Inside the column of a levitated pump, ring-shaped magnet and sensor cores are stacked in a 112 mm aluminium bore. I need the spacer that holds neighbouring ones 12 mm apart, face to face. It is used in three places, so 1,500 a year.

The cores' coils are cast in resin 85 mm across, which stands out 6.8 mm from a bearing core and 3.3 mm from a sensor core. Coil leads run round this resin inside the spacer, then down ways in the cores that reach out to 52 mm from the axis. The lowest spacer stands on a magnet yoke, where these three ways, 9 mm wide, are open to the rim. Keep both paths open.

Four M5 screws clamp the whole stack lengthwise. Take their yield as the worst case: 4 × 14.2 mm² × 450 MPa = 26 kN. The bearing's field must not find a path into the sensor next to it. Nothing here moves; the place is filled with nitrogen and reaches 80 °C. Whenever this purge stops, the chlorine that the pump handles gets in.

A plain ring does this job: 12 mm high, 111.94 mm outside so that it slides into the bore, and 106 mm inside. The resin of a bearing core and a sensor core then stay 12 - 6.8 - 3.3 = 1.9 mm apart.

The bore sets the wall. It lies 1 mm outside the cores' lead ways and leaves a channel 10.5 mm wide round the resin for the leads. The remaining wall is just under 3 mm. Within its 0.3 mm chamfers each end face has 811 mm², so the clamp presses with 26,000 / 811 = 32 MPa. On the yoke the three open ways take 3 × 9 × 2.37 = 64 mm² of this, which makes it 26,000 / 747 = 35 MPa, still far below what 6061-T6 bears.

Aluminium is also non-magnetic. A steel ring would join the two cores and lead the bearing's field into the sensor. The piece is turned from tube, as solid bar would mostly become chips.

Bare, the ring misses one need: chlorine pits aluminium as soon as damp air joins it. Before it is made, its drawing must call for 10 µm of high-phosphorus chemical nickel all over, which is non-magnetic too. The ring then measures 111.96 mm outside and still slides into the bore.

The part in build123d (millimetres):

```python
"""Short sleeve."""

from math import radians, tan
from build123d import *

CORE_R = 56
SLEEVE_R = 53
SHORT_SLEEVE = 12


def section(points):
    """Half section about z. A point is (r, z), (r, z, chamfer) or (r, z, 0, radius)."""
    with BuildSketch() as sketch:
        Polygon(*[p[:2] for p in points], align=None)
        for r, z, *size in points:
            if any(size):
                corner = sketch.vertices().sort_by_distance((r, z))[0]
                (chamfer if size[0] else fillet)(corner, size[-1])
    return Plane.XZ * sketch.sketch


def drill(*patterns):
    """Cuts hole patterns into the part being built; threads stand at their major diameter."""
    for h in patterns:
        r, depth = h["d"] / 2, h["depth"]
        mouth, start = h.get("tap", h["d"]) / 2, h.get("counterbore", (0, 0))
        shape = [(0, 0), (start[0] / 2, 0), (start[0] / 2, start[1])] if start[0] else [(0, 0)]
        shape += [(mouth, start[1])]
        if h.get("tap_depth", depth) < depth:
            shape += [(mouth, h["tap_depth"]), (r, h["tap_depth"]), (r, depth)]
        else:
            shape += [(mouth, depth)]
        hole = revolve(section(shape + [(0, depth + r / tan(radians(59)))]), Axis.Z, mode=Mode.PRIVATE)
        with Locations(*[Plane(p, z_dir=h["along"]) for p in h["holes"]]):
            add(hole, mode=Mode.SUBTRACT)


def turned(profile, *patterns):
    with BuildPart() as piece:
        revolve(section(profile), Axis.Z)
        drill(*patterns)
    return piece.part


def ring(inner, outer, height, edge=0.5):
    return [(inner, 0, edge), (outer, 0, edge), (outer, height, edge), (inner, height, edge)]


FIT_R = CORE_R - 0.03  # of all that slides into the column


def sleeve_profile(height):
    return ring(SLEEVE_R, FIT_R, height, 0.3)


height = SHORT_SLEEVE

result = turned(sleeve_profile(height))
```
